A belt drive on the side of a robot's cast upper arm needs a cover that keeps out fingers and, with a gasket, wash-down water to IP65. From the elbow axis on the arm's milled face (x forward, z up), the face is milled within x −53 to 47 and z −280 to 48 mm, on a pad that stands 1 mm proud and follows the cover's outline 0.3 mm outside it, and a motor window opens it from x −39 to 31 and z −255 to −187; one pulley turns at (0, 0) and one at (−7.6, −219), both up to 37 mm across, and the tallest shaft end stands 19 mm off the face. Screw heads ring the upper pulley to 64 mm across, and a round flange of 36 mm lies at (0, −51.5). Around the lower pulley lies a plate 66 mm wide and 98 mm high with screw heads 10 mm off the face. The cover must stay 95 mm clear of the shoulder axis at (0, −380); 400 a year are wanted.

The cover is a long shallow dish, 320 mm by up to 94 mm. At 400 a year I sand-cast it in A356 and paint it. Its outline starts 104 mm from the shoulder axis and narrows between the two pulleys.

The top is 24 mm off the arm's face and 3.5 mm thick, which leaves 1.5 mm over the shaft end. The side wall is also 3.5 mm. It has draft and runs into the top with a large radius, so the pattern draws cleanly and the cast edge is round.

Only the rim is milled. It stands 0.85 mm off the arm to squeeze a 1 mm nitrile gasket. Six M4 screws, 91 to about 150 mm apart along the rim, pass through solid bosses that keep clear of the belt. The bosses carry the clamping force straight down to the rim, so the thin top isn't bent. Counterbores sink the heads below the level of the top. But they cut into the round edge: three break out through its side, and three leave lips under 0.6 mm high. As drawn these edges are sharp. The lips are at most 0.3 mm thick, so they must be filed flush with the counterbore floors, and the other edges broken by 0.2 mm, before the cover is painted. A wider break won't do: at the screw at (25, −64) only 0.3 mm of floor is left between its hole and the side.

CAD program (build123d, mm):

```python
"""Belt cover.

The origin is on the shoulder axis, 380 mm below the elbow axis: x forward, z up, y into the arm.
The arm's face lies at y = -66, and the cover's top at y = -90.
Of the arm's cuts below, the cover uses only the outline of the belt face.
"""

import math
from functools import cache
from typing import NamedTuple
from build123d import *

ARM_LENGTH = 380
STOCK = 2.5  # machining stock on the links
COVER_STOCK = 2
DRAFT = math.tan(math.radians(1.2))
LEAD = 0.5  # lead-in chamfer
BOND = 0.03  # on the diameter of a bearing seat, for retaining compound
FLOAT = 0.3  # a support bearing finds its place along the axis before the compound sets
GASKET_GAP = 0.85
FOAM_GAP = 1
SHEET = 1.5
PITCH = {3: 0.5, 4: 0.7, 5: 0.8, 6: 1, 8: 1.25, 9: 0.75, 10: 1.5, 12: 1, 22: 1.5, 36: 1.5}
CLEAR = {3: 3.4, 4: 4.5, 5: 5.5, 6: 6.6, 8: 9, 10: 11}
HERE = Location()
CENTRE = ((0, 0),)


def spot(axis, a, b, h):
    """The point h along an axis and (a, b) across it."""
    return Vector({"X": (h, a, b), "Y": (a, h, b), "Z": (a, b, h)}[axis[-1]])


def sign(side):
    return -1 if side[0] == "-" else 1


def facing(side, level, at=(0, 0), turn=0):
    """A place whose z looks toward a side, such as "-Y"."""
    return Plane(spot(side, *at, level), spot(side, 1, 0, 0), spot(side, 0, 0, sign(side))).location * Rot(0, 0, turn)


def ring(diameter, count, start=0, at=(0, 0)):
    angles = [math.radians(start + 360 * k / count) for k in range(count)]
    return tuple((at[0] + diameter / 2 * math.cos(a), at[1] + diameter / 2 * math.sin(a)) for a in angles)


def mirrored(*half):
    """Points or corners, followed by their mirror images in the first axis."""
    return (*half, *((p[0], -p[1], *p[2:]) for p in half[::-1] if round(p[1], 6)))


def oblong(a0, a1, b0, b1, radius=0):
    return (a0, b0, radius), (a1, b0, radius), (a1, b1, radius), (a0, b1, radius)


def arcs(corners, inset=0):
    """For each corner (a, b, radius) of a closed outline that is moved inward by inset: its point, or three points of its arc."""
    points = [complex(*c[:2]) for c in corners]
    hand = math.copysign(1, sum((p.conjugate() * q).imag for p, q in zip(points, points[1:] + points[:1])))
    found = []
    for corner, before, point, after in zip(corners, points[-1:] + points, points, points[1:] + points[:1]):
        come, go = (point - before) / abs(point - before), (after - point) / abs(after - point)
        bend = math.atan2((go / come).imag, (go / come).real)
        inward = 1j * hand * (come + go) / abs(come + go)
        point += inward * inset / math.cos(bend / 2)
        if len(corner) > 2 and corner[2]:
            convex = math.copysign(1, bend * hand)
            radius = max(corner[2] - convex * inset, 0.2)
            leg = radius * abs(math.tan(bend / 2))
            found.append([point - come * leg, point + inward * convex * radius * (1 / math.cos(bend / 2) - 1), point + go * leg])
        else:
            found.append([point])
    return [[(p.real, p.imag) for p in corner] for corner in found]


def closed(corners):
    edges = []
    for corner, following in zip(corners, corners[1:] + corners[:1]):
        if len(corner) == 3:
            edges.append(Edge.make_three_point_arc(*corner))
        if (following[0] - corner[-1]).length > 1e-6:
            edges.append(Edge.make_line(corner[-1], following[0]))
    return Wire(edges)


def outline(axis, corners, level, inset=0):
    return closed([[spot(axis, *p, level) for p in corner] for corner in arcs(corners, inset)])


def rods(axis, diameter, start, end, spots=CENTRE, mode=Mode.ADD, draft=0):
    """Round bosses or holes; with draft they narrow toward their end."""
    length = abs(end - start)
    planes = [Plane(spot(axis, *p, start), z_dir=spot(axis, 0, 0, end - start)) for p in spots]
    add([Solid.make_cone(diameter / 2, diameter / 2 - draft * length, length, p) if draft else Solid.make_cylinder(diameter / 2, length, p) for p in planes], mode=mode)


def eased(rows, count):
    """Rows at even steps, on curves that pass through the given rows and never overshoot them."""
    steps = [math.hypot(b[0] - a[0], max(abs(v - u) for u, v in zip(a[1:], b[1:]))) for a, b in zip(rows, rows[1:])]
    rates = [[(v - u) / h for u, v in zip(a, b)] for a, b, h in zip(rows, rows[1:], steps)]
    slopes = [rates[0], *([2 * p * q / (p + q) if p * q > 0 else 0 for p, q in zip(a, b)] for a, b in zip(rates, rates[1:])), rates[-1]]
    for i in range(count):
        s, k = i * sum(steps) / (count - 1), 0
        while k < len(steps) - 1 and s > steps[k]:
            s, k = s - steps[k], k + 1
        t, h = s / steps[k], steps[k]
        yield [(1 + 2 * t) * (1 - t) ** 2 * a + t * (1 - t) ** 2 * h * p + t * t * (3 - 2 * t) * b + t * t * (t - 1) * h * q
               for a, b, p, q in zip(rows[k], rows[k + 1], slopes[k], slopes[k + 1])]


def flowing(section, rows, count=20):
    """A smooth body through section(*row) for each row."""
    return Solid.make_loft([section(*row) for row in eased(rows, count)])


class Holes(NamedTuple):
    """Round cuts that open toward a side. kind: drill, tap, ream, flat (counterbore), bore (milled) or seat (a fit, with lead-in)."""
    side: str
    level: float
    spots: tuple
    d: float
    depth: float
    kind: str = "drill"
    frame: Location = HERE

    def solids(self):
        r, deep = self.d / 2, -self.depth
        profile = [(0, 0), (r + LEAD, 0), (r, -LEAD)] if self.kind == "seat" else [(0, 0), (r, 0)]
        profile.append((r, deep))
        if self.kind == "tap":
            r, deep = r - PITCH[self.d] / 2, deep - 2 * PITCH[self.d]
            profile += [(r, -self.depth), (r, deep)]
        profile.append((0, deep - r * math.tan(math.radians(20)) * (self.kind in ("tap", "drill"))))
        cutter = Solid.revolve(Face(outline("Y", profile, 0)), 360, Axis.Z)
        return [cutter.moved(self.frame * facing(self.side, self.level, p)) for p in self.spots]


class Pocket(NamedTuple):
    """A flat-bottomed cut with an outline, from a level down to its depth."""
    side: str
    level: float
    corners: tuple
    depth: float
    frame: Location = HERE

    def solids(self):
        face = Face(outline(self.side, self.corners, self.level))
        return [Solid.extrude(face, spot(self.side, 0, 0, -sign(self.side) * self.depth)).moved(self.frame)]


class Bolts(NamedTuple):
    """A pattern of screws through a joint face, heads toward a side; grip is what lies between head and face."""
    side: str
    face: float
    spots: tuple
    size: int
    length: int
    grip: float
    head: str = "Screw"
    frame: Location = HERE

    @property
    def under(self):
        return self.face + sign(self.side) * self.grip

    @property
    def tapped(self):
        return Holes(self.side, self.face, self.spots, self.size, math.ceil(self.length - self.grip + 1.5 * PITCH[self.size]), "tap", self.frame)

    @property
    def clear(self):
        return Holes(self.side, self.under, self.spots, CLEAR[self.size], self.grip + LEAD, "drill", self.frame)

    @property
    def places(self):
        return [self.frame * facing(self.side, self.under, p) for p in self.spots]

    def sunk(self, diameter, depth):
        return Holes(self.side, self.under + sign(self.side) * depth, self.spots, diameter, depth, "flat", self.frame)


def bore(side, diameter, start, end, kind="bore", at=(0, 0)):
    return Holes(side, start, (at,), diameter, abs(end - start), kind)


def mark(side, surface, at):
    """A drilled dot."""
    return Holes(side, surface + sign(side) * LEAD, (at,), 2, 3 * LEAD)


def faced(side, corners, level, above=STOCK + 1, frame=HERE):
    return Pocket(side, level + sign(side) * above, corners, above, frame)


def machine(*features):
    """Cuts the faces and bores one by one, then all the small holes."""
    small = [f for f in features if getattr(f, "kind", "") in ("drill", "tap")]
    for feature in features:
        if feature not in small:
            add(feature.solids(), mode=Mode.SUBTRACT)
    if small:
        add([cutter for feature in small for cutter in feature.solids()], mode=Mode.SUBTRACT)


class Hollow(NamedTuple):
    """Catalogue sizes of a hollow strain wave unit; levels count from the seat of its flange."""
    flange: float
    flange_thick: float
    circle: float
    screw: int
    body: float
    depth: float
    out_level: float
    in_level: float
    bore: float
    shaft: float
    output: float
    out_circle: float
    input: float
    in_circle: float
    in_screw: int
    screws: int = 12

    @property
    def out_threads(self):
        return Holes("+Z", self.out_level, ring(self.out_circle, 12), self.screw, 1.5 * self.screw, "flat")

    @property
    def in_threads(self):
        return Holes("-Z", self.in_level, ring(self.in_circle, 6), self.in_screw, 4.5, "flat")


UNIT_25 = Hollow(115, 9, 102, 4, 90, 27.5, 21, -33.5, 29, 35, 76, 57, 42, 35.5, 3)
BELT_PITCH = 3


def pitch_radius(teeth):
    return teeth * BELT_PITCH / math.tau


def belt_centres(small, large, teeth):
    free = (teeth - (small + large) / 2) * BELT_PITCH
    return (free + math.sqrt(free ** 2 - 8 * (pitch_radius(large) - pitch_radius(small)) ** 2)) / 4


TIE_PITCH = 8
J2_BEARING, J2_SEAL = (120, 136, 8), (120, 140, 7.5)
J2_OUTPUT = -69
J2_FLANGE = 138
J2_LENGTH = 45
J3_SLEEVE_FLANGE = 2
J2_SEAT = J2_OUTPUT + J2_LENGTH
J2_ADAPTER = 110
RING_PITCH = 14
RING_FOOT = 6
LONG_POST = 30
POST_STUD = 8
HUB, HUB_LEFT, HUB_RIGHT = 152, 44.5, -66
ARM_LEFT = 88
ARM_NOTCH = (57, 150)
J2_WEB, HUB_WALL = -10, 25
J2_SEAL_Y = HUB_LEFT - J2_SEAL[2]
J2_BEARING_Y = J2_SEAL_Y - FLOAT - J2_BEARING[2]
PRONG_INSIDE = 55
J3_AT = (0, ARM_LENGTH)
J3_PAD, J3_OUTPUT, J3_SLEEVE = -53.5, -51.5, 47
J3_BELT = (36, 36, 182)  # teeth of motor pulley, driven pulley and belt
J3_SLANT = 2
J3_MOTOR = (-belt_centres(*J3_BELT) * math.sin(math.radians(J3_SLANT)), ARM_LENGTH - belt_centres(*J3_BELT) * math.cos(math.radians(J3_SLANT)))
BELT_FACE, BELT_COVER_TOP, J3_PLATE_THICK = -66, -90, 5
BELT_COVER = ((-50, 104, 20), (36, 104, 20), (36, 205, 40), (27, 250, 60), (27, 310, 60), (44, 356, 40), (44, 424, 43), (-50, 424, 43))
CAP, CAP_SEAT = 41, ARM_LEFT - 0.5
CAP_THREAD = 36
CAP_RING_DEPTH = 1.15
CAP_HOLE = CAP_THREAD - PITCH[CAP_THREAD]
TRUNNION = 20
TRUNNION_SEAT = 64
J3_PIN_SHANK = 16
J3_PIN_RADIUS = 51.5
J3_PIN_AT = (0, ARM_LENGTH - J3_PIN_RADIUS)
ACCESS_PLATE, ACCESS_AT, ACCESS_SEAT = ((-58, 349, 9), (-48, 282, 9), (42, 282, 8)), (-27, 305), ARM_LEFT - SHEET - FOAM_GAP
LOWER_RING, LOWER_RING_PAD = (3, 124), 52
UPPER_RING, UPPER_RING_PAD = (-8, 268), ARM_LEFT - 1.5
J2_HOUSING = Bolts("-Y", J2_SEAT, ring(125, 12), 6, 22, 12)
WEB_TIE_SLANT = 75
WEB_TIE = Bolts("+Y", J2_WEB, ring(TIE_PITCH, 2, WEB_TIE_SLANT + 90, ring(121, 1, WEB_TIE_SLANT)[0]), 3, 6, SHEET, "Button screw")
J3_OUTPUT_BOLTS = Bolts("-Y", J3_OUTPUT, ring(UNIT_25.out_circle, 12, 0, J3_AT), 4, 20, J3_OUTPUT - BELT_FACE)
J3_PIN_BOLTS = Bolts("-Y", BELT_FACE, ring(25, 4, 45, J3_PIN_AT), 5, 12, 4, "Button screw")
J3_PLATE_BOLTS = Bolts("-Y", BELT_FACE, tuple((J3_MOTOR[0] + x, J3_MOTOR[1] + z) for x, z in mirrored((24.5, 41), (-24.5, 41))), 4, 12, J3_PLATE_THICK)
BELT_COVER_BOLTS = Bolts("-Y", BELT_FACE, ((-8, 109), (-44, 225), (26, 225), (-44, 320), (25, 316), (-3, 419)), 4, 25, 18.5)
TRUNNION_BOLTS = Bolts("+Y", TRUNNION_SEAT, ring(27.5, 4, 25, J3_AT), 3, 8, 3, "Button screw")
ACCESS_BOLTS = Bolts("+Y", ACCESS_SEAT, ((-46, 330), (-40, 291), (15, 290)), 3, 6, FOAM_GAP + SHEET, "Button screw")
PRONG_TIE_SLANT = -70
PRONG_TIE = Bolts("+Y", 66.5, ring(TIE_PITCH, 2, 90 - PRONG_TIE_SLANT, ACCESS_AT), 3, 6, SHEET, "Button screw")
LOWER_RING_BOLTS = Bolts("+Y", LOWER_RING_PAD + LONG_POST, ring(2 * RING_PITCH, 2, 0, LOWER_RING), 5, 14, RING_FOOT)
UPPER_RING_BOLTS = Bolts("+Y", UPPER_RING_PAD, ring(2 * RING_PITCH, 2, 0, UPPER_RING), 5, 14, RING_FOOT)
ARM_CUTS = {
    "belt face": faced("-Y", oblong(-53, 47, 100, 428, 5), BELT_FACE),
    "gate flat": faced("-Z", oblong(-20, 20, -36, 36), 0.2 - HUB / 2),
    "J2 bay": bore("-Y", J2_FLANGE + 1.5, HUB_RIGHT - 1, J2_SEAT - 12),
    "J2 seat": bore("-Y", J2_FLANGE, J2_SEAT - 12, J2_SEAT, "seat"),
    "adapter way": bore("-Y", J2_ADAPTER + 2, J2_SEAT, -7),
    "J2 threads": J2_HOUSING.tapped,
    "sleeve recess": bore("-Y", 65, BELT_FACE, BELT_FACE + J3_SLEEVE_FLANGE, "bore", J3_AT),
    "sleeve seat": bore("-Y", J3_SLEEVE, BELT_FACE + J3_SLEEVE_FLANGE, J3_PAD + STOCK + 1, "seat", J3_AT),
    "J3 pad": bore("+Y", UNIT_25.output + 3, J3_PAD + STOCK + 1, J3_PAD, "bore", J3_AT),
    "stop pin hole": bore("-Y", J3_PIN_SHANK, BELT_FACE, 1 - PRONG_INSIDE, "ream", J3_PIN_AT), "stop pin threads": J3_PIN_BOLTS.tapped._replace(depth=13),
    "J3 holes": J3_OUTPUT_BOLTS.clear, "plate threads": J3_PLATE_BOLTS.tapped._replace(depth=14), "cover threads": BELT_COVER_BOLTS.tapped,
    "trunnion hole": bore("-Y", TRUNNION, PRONG_INSIDE - 1, TRUNNION_SEAT + STOCK + 1, "ream", J3_AT),
    "hub face": bore("+Y", HUB - 2, HUB_LEFT + STOCK + 1, HUB_LEFT),
    "seal seat": bore("+Y", J2_SEAL[1], HUB_LEFT, J2_SEAL_Y, "seat"),
    "bearing seat": bore("+Y", J2_BEARING[1] + BOND, J2_SEAL_Y, J2_BEARING_Y, "seat"),
    "hub way": bore("+Y", 130, J2_BEARING_Y, HUB_WALL - 1), "web threads": WEB_TIE.tapped,
    "edge notch": bore("+Y", 14, 60, 47, "flat", ARM_NOTCH),
    "cap face": bore("+Y", CAP + 1, ARM_LEFT + 1, CAP_SEAT, "bore", J3_AT),
    "cap ring seat": bore("+Y", CAP_THREAD + 3.8, CAP_SEAT, CAP_SEAT - CAP_RING_DEPTH, "bore", J3_AT),
    "cap hole": bore("+Y", CAP_HOLE, CAP_SEAT, TRUNNION_SEAT, "bore", J3_AT), "cap thread": Holes("+Y", CAP_SEAT, (J3_AT,), CAP_THREAD, 10, "tap"),
    "trunnion threads": TRUNNION_BOLTS.tapped,
    "access recess": faced("+Y", ACCESS_PLATE, ACCESS_SEAT),
    "access window": bore("+Y", 26, ACCESS_SEAT, PRONG_TIE.face, "bore", ACCESS_AT),
    "access threads": ACCESS_BOLTS.tapped, "strip thread": PRONG_TIE.tapped,
    "post faces": Holes("+Y", LOWER_RING_PAD + 3, LOWER_RING_BOLTS.spots, 16, 3, "flat"), "post threads": LOWER_RING_BOLTS._replace(face=LOWER_RING_PAD, length=POST_STUD, grip=0).tapped,
    "guide face": faced("+Y", oblong(UPPER_RING[0] - 25, UPPER_RING[0] + 25, UPPER_RING[1] - 11, UPPER_RING[1] + 11, 6.5), UPPER_RING_PAD),
    "guide threads": UPPER_RING_BOLTS.tapped, "J2 mark": mark("+X", 75.6, (HUB_LEFT - 5.5, 0)), "J3 mark": mark("+X", 62.3, (PRONG_INSIDE + 3, ARM_LENGTH)),
}


def casting(body, cores, *cuts):
    with BuildPart() as link:
        add(body)
        for core in cores:
            add(core, mode=Mode.SUBTRACT)
        machine(*cuts)
    return link.part


def cover_parting(bolts):
    """The level of a cover's rim as cast."""
    return bolts.face + sign(bolts.side) * (GASKET_GAP - COVER_STOCK)


def dished(axis, corners, rim, top, edge, inset=0):
    """A cover's drafted wall with a round edge up to its flat top."""
    way = math.copysign(1, top - rim)
    wall = abs(top - rim) - edge
    rows = [(rim, 0), (rim + way * wall / 2, DRAFT * wall)]
    rows += [(top - way * edge * (1 - math.sin(a)), 2 * DRAFT * wall + edge * (1 - math.cos(a))) for a in map(math.radians, (2, 22, 45, 68, 88))]
    return flowing(lambda h, lean: outline(axis, corners, h, inset + lean), rows, 10)


def cover_cuts(bolts, extent, counterbore, depth):
    """The rim, which stands off by the gasket, and the sunk screw holes."""
    bolts = bolts._replace(frame=HERE)
    return {"rim": faced(("+" if sign(bolts.side) < 0 else "-") + bolts.side[1], extent, bolts.face + sign(bolts.side) * GASKET_GAP),
            "counterbores": bolts.sunk(counterbore, depth), "screw holes": bolts.clear}


BELT_COVER_CUTS = cover_cuts(BELT_COVER_BOLTS, ARM_CUTS["belt face"].corners, 8, 6)


@cache
def belt_cover_body():
    return dished("Y", BELT_COVER, cover_parting(BELT_COVER_BOLTS), BELT_COVER_TOP, 10)


@cache
def belt_cover_cores():
    rim = cover_parting(BELT_COVER_BOLTS)
    with BuildPart() as room:
        add(dished("Y", BELT_COVER, rim + 1, BELT_COVER_TOP + 3.5, 6.5, 3.5))
        rods("Y", 14, BELT_COVER_TOP, rim + 2, BELT_COVER_BOLTS.spots, Mode.SUBTRACT, DRAFT)
    return (room.part,)


@cache
def make_belt_cover():
    return casting(belt_cover_body(), belt_cover_cores(), *BELT_COVER_CUTS.values())


result = make_belt_cover()
```
